- Bottom of a small control box that rides on a welding carriage. It carries the box and lets the cables in from below.
- Datum: the centre of the box's plan, which measures 140 x 250 mm outside. The walls are 2 mm sheet, joined to this part.
- It stands on a steel arm, 40 mm wide, that runs along the long centreline. Two M5 threads in the arm lie 90 mm to either side of the centre.
- Cables enter through one M32 x 1.5 gland, 36 mm across flats, and three M20 x 1.5 glands, 24 mm across flats. They are fitted from below and must clear the arm.
- There is no room for lock nuts inside.
- Vibration from travel; dust and spatter around.
- Three a year.

Without lock nuts the glands need threads in the floor itself, and 2 mm sheet would hold little more than one turn. The floor is therefore 5 mm S235 plate, which gives just over three turns of the 1.5 mm pitch. It also stiffens the box where it is screwed to the arm.

It is cut to 140 x 250 mm with 4 mm corner radii to match the folded walls, then tapped.

The four glands sit in a rectangle, 42 mm to either side of the arm's centreline and 45 mm to either side of the middle. The large gland measures 41.6 mm over its corners, so it clears the edge of the arm by about 1 mm and stays 7 mm inside the box's edge.

Two 5.5 mm holes on the centreline take M5 screws from inside the box, so it cannot be taken off without opening the door.

CAD program (build123d, mm):

```python
"""Control floor."""

from build123d import *

X, Y, Z = Vector(1, 0, 0), Vector(0, 1, 0), Vector(0, 0, 1)
CUT = Mode.SUBTRACT
UPRIGHT = (Align.CENTER, Align.CENTER, Align.MIN)


def both(half, about=0):
    return about - half, about + half


def grid(xs, ys, zs):
    xs, ys, zs = (v if isinstance(v, (tuple, list)) else [v] for v in (xs, ys, zs))
    return [Vector(x, y, z) for x in xs for y in ys for z in zs]


def aim(point, way):
    """The place at a point whose z axis lies along way."""
    return Plane(point, x_dir=Y if abs(way.X) > 0.9 else X, z_dir=way).location


def seats(points, way, *places):
    """Places for screws at these points, heads toward way, repeated at each of the places."""
    return [place * aim(point, way) for place in places or [Pos()] for point in points]


CLEAR = {3: 3.4, 4: 4.5, 5: 5.5, 6: 6.6, 8: 9, 10: 11, 12: 13.5, 14: 15.5, 16: 17.5, 20: 22}
CONTROL_D = 140
CONTROL_W = 250
CONTROL_T = 2
CONTROL_FLOOR_T = 5
CONTROL_FEET, GLANDS, GLAND_D, MULTICORE_GLAND_D = grid(0, both(90), CONTROL_FLOOR_T), grid(both(42), both(45), 0), 20, 32


def holes(d, points, way, depth=None):
    """Holes that go in along way, to a depth or right through."""
    with Locations(*seats(points, way)):
        if depth:
            Cylinder(d / 2, depth, align=UPRIGHT, mode=CUT)
        else:
            Hole(d / 2)


def control_plan():
    with BuildSketch() as plan:
        RectangleRounded(CONTROL_D, CONTROL_W, 2 * CONTROL_T)
    return plan.sketch


with BuildPart() as floor:
    extrude(control_plan(), amount=CONTROL_FLOOR_T)
    holes(CLEAR[5], CONTROL_FEET, Z)
    holes(MULTICORE_GLAND_D, GLANDS[:1], Z)
    holes(GLAND_D, GLANDS[1:], Z)

result = floor.part
```
